A rover's battery is lifted out through an opening in the lid, and this part covers it.
- Opening: 192 x 266 mm, with 4 mm corner radii, in a flat 1.5 mm aluminium lid.
- Six M4 threads in the lid, measured from the opening's centre: at ±104 mm across its short way, and at 0 and ±141 mm along its long way.
- A soft foam gasket, 2 mm thick and 12 mm wide, lies on the lid round the opening and should be squeezed by about 0.5 mm. Its outer edge is 14 mm outside the opening.
- Switches and sockets leave room for 310 mm along the long way and 280 mm across.
- Keep out dust and showers. It is opened by hand in the field, and the whole rover is short of mass.
- Number needed: one a year.

The cover carries no load except the gasket's push, so mass decides. A flat sheet of 5052, 1.5 mm thick, weighs about 0.27 kg. Laser cutting gives outline and holes in one step.

It overlaps the opening by 16 mm all round, which makes it 224 x 298 mm. That covers the gasket with 2 mm to spare and leaves 8 mm from each screw's centre to the edge. The corners have an 8 mm radius, and since hands meet the edges, these are broken after cutting. The eight holes are 4.5 mm, so the screws start easily in the field.

The price of thin flat sheet is some bowing between screws. Soft foam alone does not make that acceptable: squeezed by 0.5 mm, closed-cell foam still pushes with about 15 kPa, which is 0.18 N/mm on its 12 mm width. With screws in the lid's six threads alone, those on the short sides would be 208 mm apart, and the push would bow an 80 mm wide strip of the sheet by 5 x 0.18 x 208^4 / (384 x 70 000 x 22.5) = 2.8 mm, so in the middle of the short sides the foam would hardly be squeezed and showers could get in. The cover therefore has two more holes than the lid has threads, one midway between the corner screws of each short side, at 0 across and ±141 mm along. The lid's designer is asked for two more M4 threads there, and the gasket's designer for two more 4.5 mm holes. Half the span cuts the bowing to a sixteenth, 0.17 mm, which is less than the squeeze. On the long sides the screws are 141 mm apart and the strip runs on over the middle one, so it bows by 0.18 x 141^4 / (185 x 70 000 x 22.5) = 0.24 mm, which leaves half the squeeze. A folded rim would be stiffer but would need bending on four sides and add mass.

The part in OpenSCAD (millimetres):

```openscad
// Hatch.

$fn = 96;

LID_T = 1.5;
HATCH_SIZE = [192, 266];
HATCH_LAP = 16;
CLEAR_4 = 4.5;
eps = 0.01;

// At the corners and midway along every side, so that the foam can't bow the thin sheet off its seal
HATCH_SCREWS = [
    for (a = [-1:1], b = [-1:1])
        if (a != 0 || b != 0)
            [a * (HATCH_SIZE[0] + HATCH_LAP) / 2, b * (HATCH_SIZE[1] + HATCH_LAP) / 2]
];

// Round holes through a plate, cut with its outline.
module cut_holes(d, places, t) {
    for (place = places)
        translate([place[0], place[1], -eps])
            cylinder(d = d, h = t + 2 * eps);
}

// The opening through which the battery is changed, grown by that lap.
module hatch_face(lap) {
    r = 4 + lap / 4;
    offset(r = r)
        square([HATCH_SIZE[0] + 2 * (lap - r), HATCH_SIZE[1] + 2 * (lap - r)], center = true);
}

difference() {
    linear_extrude(LID_T)
        hatch_face(HATCH_LAP);
    cut_holes(CLEAR_4, HATCH_SCREWS, LID_T);
}
```
